- Body of a rotary drive in a milling head: it joins reducer, motor and machine. Datum: the drive's axis, with lengths from the reducer's output face.
- Reducer: fixed ring of Ø142, ending at 38 mm, held by eight M5 screws on Ø128 from the output side.
- Lip seal 40 x 52 x 4 ending at 43 mm, then a bearing 40 x 52 x 7 from 46 to 53 mm, bonded.
- Motor stator: Ø104 x 32, starting at 56 mm, bonded. Its front windings need Ø98.
- Host: a Ø124 bore whose seat is at 52 mm, with eight M6 threads on Ø156. The screws go in from the output side.
- End shield: closes the drive at 112 mm with a Ø104 spigot and six M4 screws on Ø114.
- Peak torque 430 N m. The 750 W motor must shed its heat here.
- The ram carries its weight. 60 a year.

All these seats share one axis, so the housing is turned from both ends, in 6061-T6. Aluminium keeps the head light and carries the stator's heat into the host.

From the output side come a 3 mm deep recess for the reducer ring and the seal's bore. From the motor side come the bearing seat, the room for the windings and the stator's bore. A 3 mm web with a Ø48 hole parts seal from bearing, so neither side needs an undercut.

The Ø170 flange is 17 mm thick and carries both screw circles. At peak torque each M6 takes 430 / (8 x 0.078) = 690 N, and each M5 takes 430 / (8 x 0.064) = 840 N.

Around the stator the wall is 10 mm, as the host's bore allows. The shield's M4 threads lie in the middle of it. The bearing seat is 0.04 mm large for the adhesive.

The model, in CadQuery:

```python
"""Drive housing."""

import math
import cadquery as cq


def polar(radius, angle):
    return radius * math.cos(math.radians(angle)), radius * math.sin(math.radians(angle))


def bolt_circle(d, count, start=0):
    return [polar(d / 2, start + 360 * k / count) for k in range(count)]


PITCH = {3: 0.5, 4: 0.7, 5: 0.8, 6: 1, 8: 1.25, 10: 1.5, 12: 1.75, 16: 2, 20: 2.5, 24: 3}
CLEAR = {3: 3.4, 4: 4.5, 5: 5.5, 6: 6.6, 8: 9, 10: 11, 12: 13.5, 16: 17.5, 20: 22, 24: 26}
LEAD_IN, BOND = 0.5, 0.04  # BOND is the play of a bonded seat
REDUCER_D = 142
REDUCER_L = 38
RING_HOLES = bolt_circle(128, 8, 22.5)
DRIVE_HOLES = bolt_circle(156, 8)
DRIVE_FLANGE, DRIVE_D, DRIVE_SEAT, DRIVE_END = 170, 124, 52, 112
STATOR_D = 104
STATOR_Z = 56
ROTOR_BEARING = (52, 40, 7)
DRIVE_OUTSIDE = [(DRIVE_FLANGE, 35, DRIVE_SEAT), (DRIVE_D - 0.05, DRIVE_SEAT, DRIVE_END)]
DRIVE_INSIDE = [(REDUCER_D, 35, REDUCER_L), (ROTOR_BEARING[0] - 0.02, REDUCER_L, 43), (48, 43, 46), (ROTOR_BEARING[0] + BOND, 46, 53),
                (98, 53, STATOR_Z), (STATOR_D, STATOR_Z, DRIVE_END)]  # reducer, seal, shoulder, bearing, end windings, stator
SHIELD_HOLES = bolt_circle(114, 6, 30)


def tap(points, level, way, m, depth):
    """Blind threads from z = level, going up (way 1) or down (way -1), drilled three pitches deeper.

    Each ends in the point of a 118 degree drill.
    """
    d = round(m - PITCH[m], 1)
    bottom = depth + 3 * PITCH[m]
    corners = [(0, 0), (m / 2, 0), (m / 2, depth), (d / 2, depth), (d / 2, bottom), (0, bottom + 0.3 * d)]
    hole = (
        cq.Workplane("XZ")
        .polyline([(r, level + way * z) for r, z in corners])
        .close()
        .revolve(360, (0, 0, 0), (0, 1, 0))
        .val()
    )
    return cq.Workplane("XY").pushPoints(points).eachpoint(lambda place: hole.moved(place))


def stepped(steps, inside=False, lead=LEAD_IN):
    """Radius and z along steps of (diameter, from, to), with a chamfer on each edge that stands out."""
    sign, line = -1 if inside else 1, []
    for k, (d, start, end) in enumerate(steps):
        for z, way, other in ((start, 1, k - 1), (end, -1, k + 1)):
            rise = sign * (d - steps[other][0]) / 2 if 0 <= other < len(steps) else 2 * lead
            line += [(d / 2 - sign * lead, z), (d / 2, z + way * lead)][::way] if rise > lead else [(d / 2, z)]
    return line


piece = (
    cq.Workplane("XZ")
    .polyline(stepped(DRIVE_OUTSIDE) + stepped(DRIVE_INSIDE, True)[::-1])
    .close()
    .revolve(360, (0, 0, 0), (0, 1, 0))
)

flange_holes = (
    cq.Workplane("XY", origin=(0, 0, DRIVE_OUTSIDE[0][1]))
    .pushPoints(DRIVE_HOLES)
    .circle(CLEAR[6] / 2)
    .extrude(DRIVE_SEAT - DRIVE_OUTSIDE[0][1])
)

result = (
    piece.cut(flange_holes)
    .cut(tap(RING_HOLES, REDUCER_L, 1, 5, 9))
    .cut(tap(SHIELD_HOLES, DRIVE_END, -1, 4, 12))
)
```
